A track sprocket on a firefighting robot needs a bearing housing in the hull's side. The datum is the hull's outer face; plus is outward.

- The hull plate is 6 mm thick with a 120.5 mm hole. Behind it a reducer has a 120.1 mm socket, 32 mm deep, and eight M12 threads on a 200 mm circle, the first at 22.5°.
- The 50 mm shaft runs in two 30210 taper bearings (90 mm outside), their cups back to back, with the backs at −15 and +13 mm.
- A 60 × 90 × 10 mm lip seal runs on the shaft's collar, between 35 and 52 mm.
- The sprocket's hub starts at 52 mm.
- Track tension pulls with up to 12 kN, at 140 mm.
- Neither shaft nor bolt holes may let water into the hull. 48 a year.

One turned S355 piece lines up the reducer, the bearings and the seal. Its 120 mm barrel passes the hull and enters the reducer's socket down to −34 mm; outside it ends at 48 mm, 4 mm short of the hub.

Both cup seats are 89.98 mm, a 0.02 mm press, ground in line. Between them an 80 mm bore leaves a 28 mm wide shoulder, on which both cups rest back to back. Their lines of load then spread apart along the shaft, which steadies the overhung sprocket. The outer seat's bore runs on to take the lip seal.

The 16 mm flange has eight 13.5 mm holes for bolts into the reducer. The tension's moment loads the worst bolt with 4 × 12 kN × 140 / (8 × 200) = 4.2 kN, little for M12.

The O-ring groove, 221 to 229 mm across, lies outside the bolt circle, so one ring stops water that creeps in under the flange before it reaches the bore or the holes; the bolts themselves are bedded in sealant. It is 2.3 mm deep for a 3 mm cord.

The model, in CadQuery:

```python
"""Output housing."""

import cadquery as cq

CLEAR = {3: 3.4, 4: 4.5, 5: 5.5, 6: 6.6, 8: 9, 10: 11, 12: 13.5, 16: 17.5, 20: 22}
RING_PRESS = 0.02
HOUSING_D = 120
HOUSING_PCD = 200
HOUSING_FLANGE = 16
HULL_SEAL = 222
SEAL_GROOVE = 2.3
CUP_D = 90
CUP_BACKS = (-15, 13)

inner, nose, seat = -34, 48, CUP_D - RING_PRESS
seat_r, housing_r, flange_r = seat / 2, HOUSING_D / 2, HULL_SEAL / 2 + 11

housing = (
    cq.Workplane("XZ")
    .polyline([
        (seat_r, inner + 1), (seat_r + 1, inner),
        (housing_r - 1, inner), (housing_r, inner + 1),
        (housing_r, 0),
        (flange_r - 1, 0), (flange_r, 1),
        (flange_r, HOUSING_FLANGE - 2), (flange_r - 2, HOUSING_FLANGE),
        (housing_r, HOUSING_FLANGE),
        (housing_r, nose - 3), (housing_r - 3, nose),
        (seat_r + 1, nose), (seat_r, nose - 1),
        (seat_r, CUP_BACKS[1]), (40, CUP_BACKS[1]),
        (40, CUP_BACKS[0]), (seat_r, CUP_BACKS[0]),
    ])
    .close()
    .revolve(360, (0, 0), (0, 1))
)

seal_groove = (
    cq.Workplane("XY")
    .circle((HULL_SEAL + 7) / 2)
    .circle((HULL_SEAL - 1) / 2)
    .extrude(SEAL_GROOVE)
)

bolt_holes = (
    cq.Workplane("XY")
    .polarArray(HOUSING_PCD / 2, 22.5, 360, 8)
    .circle(CLEAR[12] / 2)
    .extrude(HOUSING_FLANGE)
)

result = housing.cut(seal_groove).cut(bolt_holes)
```
